- Beam across the base of a self-driving cart. Two of them carry the whole tote rack; both are to be the same part. 100 a year.
- Datum: middle of its top face.
- It is welded between two steel side walls, 500.1 mm apart inside and 3 thick. Each wall has a notch in its top edge, 30.2 wide and 3 deep.
- Two rack posts stand over x = ±45. Their M8 bolts end in a threaded plate, 134 x 34 x 8, welded under the top face.
- A lid lies on top, held by M5 screws at x = ±200. Two light posts take M5 screws at x = ±160.
- The rear beam also holds an upright plate against its rear face: M5 at x = -222, -185 and 129, 18 below the top.
- Load: 500 N down at each rack post, indoors.

The beam spans 500 mm with 500 N at each post, 205 mm in from the walls, so it bends with 500 x 0.205 = 103 N m. A flat strip would sag. I fold 3 mm S235 into a channel, open below, 50 wide and 26 deep. Its section modulus is about 1,000 mm³, which gives some 100 MPa against a yield of 235, before the threaded plate helps.

The open side lets the threaded plate in from below. The top face runs on at each end as a 30 mm tab that drops into the wall's notch, so the beam sets its own height and place for welding.

The M5 holes are 6.4 mm, for clinch nuts, because 3 mm of sheet holds few threads. They are masked during coating. The three holes in the rear face are cut in both beams: only one needs them, but one part number is simpler.

The model, in OpenSCAD:

```openscad
// Cross member.

$fn = 96;

T_SKIN = 1.9;
T_FRAME = 3.04;
CLEAR_8 = 9.0;
CLINCH_HOLE_5 = 6.4;
SIDES = [-1, 1];
BASE_W = 510;
WALL_X = BASE_W / 2 - T_SKIN;  // outer face of the side wall
INNER_X = WALL_X - T_FRAME;
LID_Z = 251;
LID_SCREW_X = 200;
MEMBER_W = 50;
MEMBER_H = 26;
MEMBER_TAB = 30;
OUTER_POST_X = 160;
BULKHEAD_SCREWS = [for (x = [-222, -185, 129]) [x, 233]];
RACK_X = 45;
eps = 1;

// A rectangle hanging from v = 0, with round upper corners.
module round_top(width, height, r) {
    hull() {
        for (s = SIDES)
            translate([s * (width / 2 - r), -r]) circle(r);
        translate([-width / 2, -height]) square([width, height - r]);
    }
}

// Section of a cross beam, open below, with its top at v = 0.
module channel(width, height) {
    difference() {
        round_top(width, height, 2 * T_FRAME);
        translate([0, -T_FRAME])
            round_top(width - 2 * T_FRAME, height, T_FRAME);
    }
}

// Holes down through the top of the member.
module top_holes(xs, d) {
    for (s = SIDES, x = xs)
        translate([s * x, 0, -T_FRAME - eps])
            cylinder(h = T_FRAME + 2 * eps, d = d);
}

difference() {
    union() {
        rotate([90, 0, 90])
            linear_extrude(height = 2 * INNER_X, center = true)
                channel(MEMBER_W, MEMBER_H);
        translate([-WALL_X, -MEMBER_TAB / 2, -T_FRAME])
            cube([2 * WALL_X, MEMBER_TAB, T_FRAME]);
    }
    for (p = BULKHEAD_SCREWS)  // used on the rear one
        translate([p[0], 0, p[1] - LID_Z])
            rotate([-90, 0, 0])
                cylinder(h = MEMBER_W, d = CLINCH_HOLE_5);
    top_holes([RACK_X], CLEAR_8);
    top_holes([LID_SCREW_X, OUTER_POST_X], CLINCH_HOLE_5);
}
```
